Design the fixing point between a coolant manifold and the rail behind it. There are five to a manifold, 10,000 a year, welded in a row to the manifold's flat stainless wall, 3.5 mm thick and 35 mm wide. The wall can't be pierced. The rail is flat and must stand clear of welded feet 3 mm high on the same wall. M6 screws come through it and reach up to 7 mm into the fixing point. Trays plugged into the manifold push it against the rail, with 5 kN in all and up to about 1.3 kN on one point. All five must touch the rail together, although welding bends the manifold a little.

The push goes into the rail, so this is a short column that also holds a screw. I turn it from 316 bar, 14 mm in diameter and 9 mm high. Round the M6 hole that leaves about 126 mm² of face, so 1.3 kN presses on it with only 10 MPa. The height holds the rail 6 mm above the neighbouring feet.

The thread is 7.5 mm deep, which takes the full 7 mm of screw and gives more than one diameter of engagement. Below it the 5 mm tapping hole runs on through the pad, and the unpierced wall closes it.

Five separately welded pads won't end up in one plane. So each blank is left long, and its face is milled and its thread tapped after the manifold has been welded and straightened. The plain round foot gives an even weld all the way round.

The part in OpenSCAD (millimetres):

```openscad
// Mounting pad.

$fn = 96;

// screwed to the rack's rail, they bear the 5 kN of all trays together
PAD_D = 14;
PAD_H = 9;
PAD_THREAD = 6;
PAD_PITCH = 1;
PAD_TAP = 7.5;

eps = 0.01;

module mounting_pad() {
    difference() {
        cylinder(d = PAD_D, h = PAD_H);

        translate([0, 0, -eps])
            cylinder(d = PAD_THREAD - PAD_PITCH, h = PAD_H + 2 * eps);

        translate([0, 0, PAD_H - PAD_TAP])
            cylinder(d = PAD_THREAD, h = PAD_TAP + eps);
    }
}

mounting_pad();
```
